When a vacuum gauge is pushed sideways at its connector, its upper structure needs a second support on the oven, which is at 100 °C and has only about 1 W of heat to spare. Heights count from the oven lid's top: the lid has an M3 thread 4.5 mm deep, and the sheet to be steadied, part of an aluminium can, has a 14 mm hole between 10.0 and 11.2 mm, which may lie a few tenths of a millimetre off the thread's axis and shift 1.5 mm up or down. The part goes in through that hole once the can is fitted, stays below a circuit board at 16 mm that shifts with the can, and takes up to 143 N sideways from the sheet (100 N × 89.5/62.8, with the base as a hinge); 3,000 a year.

The post must be stiff sideways, slide lengthways and hardly conduct. PEEK keeps most of its strength at 100 °C and, its screw aside, passes about 0.25 W/(m·K) × 136 mm²/10 mm = 0.0034 W/K, or 0.3 W over 90 K. Aluminium would pass over 600 times as much.

It is turned to 13.9 mm, which leaves 0.05 mm a side in the can's hole, and a 0.5 mm chamfer leads its foot in. At 13.5 mm long it still reaches through the sheet when the can sits 1.5 mm high, and it clears the board by 1 mm when the can sits low.

A 4.5 mm hole round the M3 screw and an 8.5 mm recess round its 7 mm washer give 0.75 mm of float, so the post finds its place in the can before it is tightened. The recess is 6.5 mm deep and keeps 2.7 mm of PEEK between the metal screw head and the can.

At worst the foot bends at 143 × 12.1/208 mm³ = 8.3 MPa, which is low for PEEK.

The part in FreeCAD (millimetres):

```python
"""Steady post."""

import FreeCAD as App
import Part
from FreeCAD import Vector

STEADY_D = 14
STEADY_PLAY = 0.1
STEADY_L = 13.5
STEADY_LEAD = 0.5
STEADY_HOLE = 4.5
STEADY_RECESS = 8.5
STEADY_FLOOR = 7

post = Part.makeCylinder((STEADY_D - STEADY_PLAY) / 2, STEADY_L)
bottom_edges = [e for e in post.Edges if abs(e.CenterOfMass.z) < 0.01]
post = post.makeChamfer(STEADY_LEAD, bottom_edges)

hole = Part.makeCylinder(STEADY_HOLE / 2, STEADY_L + 2, Vector(0, 0, -1))
recess = Part.makeCylinder(
    STEADY_RECESS / 2, STEADY_L - STEADY_FLOOR + 1, Vector(0, 0, STEADY_FLOOR)
)
post = post.cut(hole).cut(recess)

result = post
Part.show(result)
```
